A gearmotor turns this part to drive a conveyor belt 50 mm wide and 1.5 mm thick. From the belt's centre on the axis of rotation, two ball bearings, 8 x 16 x 5 mm, sit with their inner sides at z = ±30 mm, in plates whose faces lie at the same distance. The belt slides on a beam whose top, with its slide tape, is 15.5 mm above the axis, and it must leave that level. The gearmotor's hollow output begins at z = 38 and takes an 18 mm long shaft of 6 mm with a flat, 5.5 mm across. It gives 1 N·m at 22.5 rpm and 2.5 N·m at stall. The belt should make at least 30 mm/s and must not wander. 200 a year, for indoor classrooms.

Roller, journals and drive stub must run true to each other, so all are turned in one piece from 6061-T6 bar.

The belt's underside runs 15.5 mm above the axis, which makes the roller 31 mm across. At 22.5 rpm and the belt's mid-thickness that gives 2.36 × 16.25 = 38 mm/s. Low rims of 32.4 mm start 25.2 mm from the centre and keep the belt's edges in track with 0.2 mm of play on each side.

The body is 56 mm long, 2 mm clear of each plate. Shoulders of 10 mm bridge that gap and stop the bearings' inner rings, which are pressed on with 0.005 mm.

The stub is 6 mm with a milled flat, and enters the gearmotor by 16 mm. The flat leaves room for a 5.5 mm circle, and at stall a round section of that size sees 16 × 2500 / (π × 5.5³) = 77 MPa in shear, which aluminium carries.

The model, in OpenSCAD:

```openscad
// Drive roller.

$fn = 96;

TIGHT = 0.01;  // twice the interference of a bearing's inner ring on its journal, which is k5
CELL = 30;
BEAM_HALF = CELL;
ROLLER_D = 31;
ROLLER_L = 56;
BELT_W = 50;
AXLE_D = 8 + TIGHT / 2;
RIM_D = 32.4;
RIM_Z = BELT_W / 2 + 0.2;
MOTOR_PLATE_T = 8;
STUB_D = 6;
STUB_FLAT = 2.5;
BEARING_W = 5;
eps = 0.01;

module block(x0, x1, y0, y1, z0, z1) {
    translate([x0, y0, z0])
        cube([x1 - x0, y1 - y0, z1 - z0]);
}

// Revolves a profile of (diameter, z) about the z axis.
module turned(profile) {
    rotate_extrude()
        polygon([for (p = profile) [p[0] / 2, p[1]]]);
}

STUB_Z = [BEAM_HALF + MOTOR_PLATE_T - 1, BEAM_HALF + MOTOR_PLATE_T + 16];

module drive_roller() {
    half = ROLLER_L / 2;
    journal = BEAM_HALF + BEARING_W;
    difference() {
        turned([
            [0, -journal - 1],
            [AXLE_D - 1, -journal - 1],
            [AXLE_D, -journal - 0.5],
            [AXLE_D, -BEAM_HALF],
            [10, -BEAM_HALF],
            [10, -half],
            [RIM_D - 1, -half],
            [RIM_D, 0.5 - half],
            [RIM_D, -RIM_Z],
            [ROLLER_D, -RIM_Z],
            [ROLLER_D, RIM_Z],
            [RIM_D, RIM_Z],
            [RIM_D, half - 0.5],
            [RIM_D - 1, half],
            [10, half],
            [10, BEAM_HALF],
            [AXLE_D, BEAM_HALF],
            [AXLE_D, journal + 0.5],
            [STUB_D, journal + 1.5],
            [STUB_D, STUB_Z[1] - 0.5],
            [STUB_D - 1, STUB_Z[1]],
            [0, STUB_Z[1]]
        ]);
        block(STUB_FLAT, STUB_D, -STUB_D, STUB_D, STUB_Z[0], STUB_Z[1] + eps);
    }
}

drive_roller();
```
